Design the top skin over the payload bay of a flooded underwater vehicle. Stations are mm aft of the nose; angles are from the top.

- Outside radius 160. Aluminium ribs of radius 153.9 at stations 480, 810, 1040, 1270 and 1500, each with M5 threads at ±28°.
- Ring lips at stations 378 and 1597. The side skins begin at ±57.15°.
- Through the top: a switch 42 long and 38 wide at 436, and a modem 64 across at 545.
- A hatch panel fills 16.2° to 49.8° to starboard, stations 610.6 to 757.4, corner radius 7.5.
- Trapped air must escape at the crown near 786 and 1255.

It sees no pressure difference, only hands and waves. It may warm 30 K above its fitting temperature. Nothing may snag a line. We need 12 a year.

The skin curves one way only, so I cut 6 mm ABS flat and bend it hot over a round form. Twelve a year don't pay for a mould, and ABS weighs almost nothing in water.

It spans ±56.85° and stations 379.8 to 1595.2, which leaves 1.8 mm at each lip. ABS outgrows aluminium by about 67 × 10⁻⁶ per kelvin. From the middle rib to the front end that is 67 × 10⁻⁶ × 30 × 660 = 1.3 mm, so it fits.

Only the screws at 1040 have close holes, 5.5 mm. The other eight holes are 8.5 and let the sheet slide 1.75 mm under flanged heads. Seats 16 across and 3 deep sink the heads and leave 3 mm of sheet under them.

The hatch opening clears its panel by 0.6 mm at the ends. The modem hole is 69 across. The switch opening is 46 long, from station 413 to 459, which leaves 2 mm at each end of the switch. Its aft edge lies 581 mm from the middle rib and moves 67 × 10⁻⁶ × 30 × 581 = 1.17 mm forward, so 0.8 mm remains. With only 1 mm at each end, the warm sheet would press on the switch by about 0.2 mm. Two 28 mm holes vent the crown.

The model, in CadQuery:

```python
"""Payload cover. Z runs aft from its front end, which lies at station 379.8; Y is up, X to starboard."""

import math
import cadquery as cq

HULL_R = 160
WALL = 6
INNER_R = HULL_R - WALL
JOINTS = (365, 1610, 3400)
LIP = 13  # of each joint ring, between joint face and shell
END_GAP = 1.8
SHELL_HOLE, SHELL_SEAT_D, SHELL_SEAT_DEPTH = 8.5, 16, 3  # the long shells slide under their screws' flanges
SEAM = 0.15
PAYLOAD_FROM, PAYLOAD_TO = JOINTS[0] + LIP + END_GAP, JOINTS[1] - LIP - END_GAP
COVER_CLOCK = 57
RIB_CLOCK = 28
PAYLOAD_RIBS = (480, 810, 1040, 1270, 1500)
SWITCH_AT, MODEM_AT, MODEM_D, VENTS_AT = 436, 545, 64, (786, 1255)
HATCH = (16, 50, 610, 758)  # clock from, clock to, station from, station to
CLEAR = {3: 3.4, 4: 4.5, 5: 5.5, 6: 6.6, 8: 9}


def radial(clock):
    return cq.Vector(math.sin(math.radians(clock)), math.cos(math.radians(clock)), 0)


def sector(clock0, clock1, station0, station1, corner=0, radii=(INNER_R - 8, HULL_R + 2)):
    """A patch of a cylinder's wall with radial edges."""
    z0, z1 = station0 - PAYLOAD_FROM, station1 - PAYLOAD_FROM
    patch = (
        cq.Workplane("XZ")
        .polyline([(radii[0], z0), (radii[1], z0), (radii[1], z1), (radii[0], z1)])
        .close()
        .revolve(clock1 - clock0, (0, 0, 0), (0, 1, 0))
    )
    if corner:
        patch = patch.edges("%LINE and (not |Z)").fillet(corner)
    return patch.rotate((0, 0, 0), (0, 0, 1), 90 - clock1)


windows = [(*HATCH, 8), (-7.5, 7.5, SWITCH_AT - 23, SWITCH_AT + 23, 3)]  # 2 free at each end of the switch: the warm sheet moves 1.2 there
ports = [(MODEM_AT, MODEM_D + 5), *((s, 28) for s in VENTS_AT)]  # station, diameter
middle = (INNER_R + HULL_R) / 2

shell = sector(SEAM - COVER_CLOCK, COVER_CLOCK - SEAM, PAYLOAD_FROM, PAYLOAD_TO, radii=(INNER_R, HULL_R))
for window in windows:
    shell = shell.cut(sector(*window))

for station, d in ports:  # a round hole opens outward when the sheet is bent
    r0, r1 = INNER_R - 8, HULL_R + 2
    spread = math.tan(d / 2 / middle)
    port = (
        cq.Workplane("ZX", origin=(0, r0, station - PAYLOAD_FROM))
        .ellipse(d / 2, r0 * spread)
        .workplane(offset=r1 - r0)
        .ellipse(d / 2, r1 * spread)
        .loft(ruled=True)
    )
    shell = shell.cut(port)

# A long shell is located at the fixed stations, and is free to grow from there.
fixed = PAYLOAD_RIBS[2:3]
for clock in (RIB_CLOCK, -RIB_CLOCK):
    out = radial(clock)
    skin = cq.Workplane(cq.Plane(origin=out * HULL_R, xDir=(0, 0, 1), normal=out))
    for station in PAYLOAD_RIBS:
        shell = (
            shell.copyWorkplane(skin)
            .pushPoints([(station - PAYLOAD_FROM, 0)])
            .cboreHole(CLEAR[5] if station in fixed else SHELL_HOLE, SHELL_SEAT_D, SHELL_SEAT_DEPTH, WALL + 1)
        )

result = shell
```
